- Shields a gas accumulator on a robot's balancing cylinder from knocks.
- Datum: the cylinder's rear pivot; x runs forward along the cylinder, height is measured from its axis.
- Accumulator: 171 mm diameter, axis at height 135 mm, from x = 100 to 374 mm.
- Rear fixing: a flat at height 42 mm, from x = 46 to 92 mm, with an M8 thread at x = 62 mm. Behind the flat the metal rises to height 58 mm.
- Front fixing: an upright face at x = 434 mm, 56 mm wide and 176 mm high, with M8 threads at heights 108 and 150 mm.
- A plug at x = 394 mm reaches height 185 mm.
- The robot's arm comes down close above, so stay near the accumulator.
- No working load. Weld spatter and spray.
- One per robot, 600 a year.

The hoop only has to take knocks, so one strip over the top is enough. I use 30 × 5 mm flat bar in mild steel S235, bent on the bar bender. It needs no welds and no special tool.

Five bends with a 10 mm inside radius lead it from the rear flat, up behind the accumulator, over it and down the front face. The rear leg's inner face is at x = 92 mm, 8 mm from the accumulator's end. The top runs at height 224 mm, 3.5 mm above the accumulator, and its outside reaches only 229 mm, which leaves the arm its room. Sloping corners follow the accumulator's shape and still clear the plug.

One 9 mm hole in the foot and two in the front leg take M8 screws. They are drilled after bending, so that bending errors do not move them. The hoop is painted.

The part in FreeCAD (millimetres):

```python
"""Guard hoop. x runs forward from the rear pivot and y is the height above the cylinder's axis; z runs across the strip from one edge, so the cylinder's axis lies at z = 15."""

import math
import FreeCAD as App
import Part
from FreeCAD import Vector

CLEAR = {3: 3.4, 4: 4.5, 5: 5.5, 6: 6.6, 8: 9, 10: 11, 12: 13.5, 14: 15.5, 16: 17.5}


def direction(a, b):
    return Vector(b[0] - a[0], b[1] - a[1], 0).normalize()


def rounded(corners):
    """Corners (u, v, radius), anticlockwise: for each, where its arc begins, passes and ends."""
    arcs = []
    for k, (u, v, r) in enumerate(corners):
        at = Vector(u, v, 0)
        come, go = direction(corners[k - 1], corners[k]), direction(corners[k], corners[(k + 1) % len(corners)])
        turn = math.atan2(come.cross(go).z, come.dot(go))
        inward = Vector(-come.y - go.y, come.x + go.x, 0).normalize()
        leg, rise = r * abs(math.tan(turn / 2)), math.copysign(r / math.cos(turn / 2) - r, turn)
        arcs.append((at - come * leg, at + inward * rise, at + go * leg))
    return arcs


def outline(corners):
    arcs, edges = rounded(corners), []
    for (begin, middle, end), following in zip(arcs, arcs[1:] + arcs[:1]):
        if (end - begin).Length > 1e-6:
            edges.append(Part.Arc(begin, middle, end).toShape())
        if (following[0] - end).Length > 1e-6:
            edges.append(Part.LineSegment(end, following[0]).toShape())
    return Part.Wire(edges)


EYE_W = 84
EYE_END = 92
BLOCK_X = 374
BLOCK_T = 60
BLOCK_FRONT = BLOCK_X + BLOCK_T
GUARD_ZS = (108, 150)
HOOP_W, HOOP_T, HOOP_BEND, HOOP_FOOT = 30, 5, 10, 62
HOOP = [(HOOP_FOOT - 14, EYE_W / 2), (EYE_END, EYE_W / 2), (EYE_END, 170), (140, 224), (366, 224), (BLOCK_FRONT, 186), (BLOCK_FRONT, GUARD_ZS[0] - 14)]


def strip(path, t, bend):
    """Corners of a bent strip, whose right-hand face follows the path."""
    right, left = [], []
    for k, point in enumerate(path):
        come = direction(path[k - 1], point) if k else None
        go = direction(point, path[k + 1]) if k < len(path) - 1 else come
        come = come or go
        turn = math.atan2(come.cross(go).z, come.dot(go))
        other = Vector(*point, 0) + Vector(-come.y - go.y, come.x + go.x, 0).normalize() * (t / math.cos(turn / 2))
        right.append((*point, bend + t * (turn > 0) if turn else 0))
        left.append((other.x, other.y, bend + t * (turn < 0) if turn else 0))
    return right + left[::-1]


HOOP_HOLES = [Part.makeCylinder(CLEAR[8] / 2, HOOP_T + 2, Vector(HOOP_FOOT, EYE_W / 2 - 1, HOOP_W / 2), Vector(0, 1, 0))]
HOOP_HOLES += [Part.makeCylinder(CLEAR[8] / 2, HOOP_T + 2, Vector(BLOCK_FRONT - 1, v, HOOP_W / 2), Vector(1, 0, 0)) for v in GUARD_ZS]
corners = strip(HOOP, HOOP_T, HOOP_BEND)

piece = Part.Face(outline(corners)).extrude(Vector(0, 0, HOOP_W))

result = piece.cut(HOOP_HOLES)
Part.show(result)
```
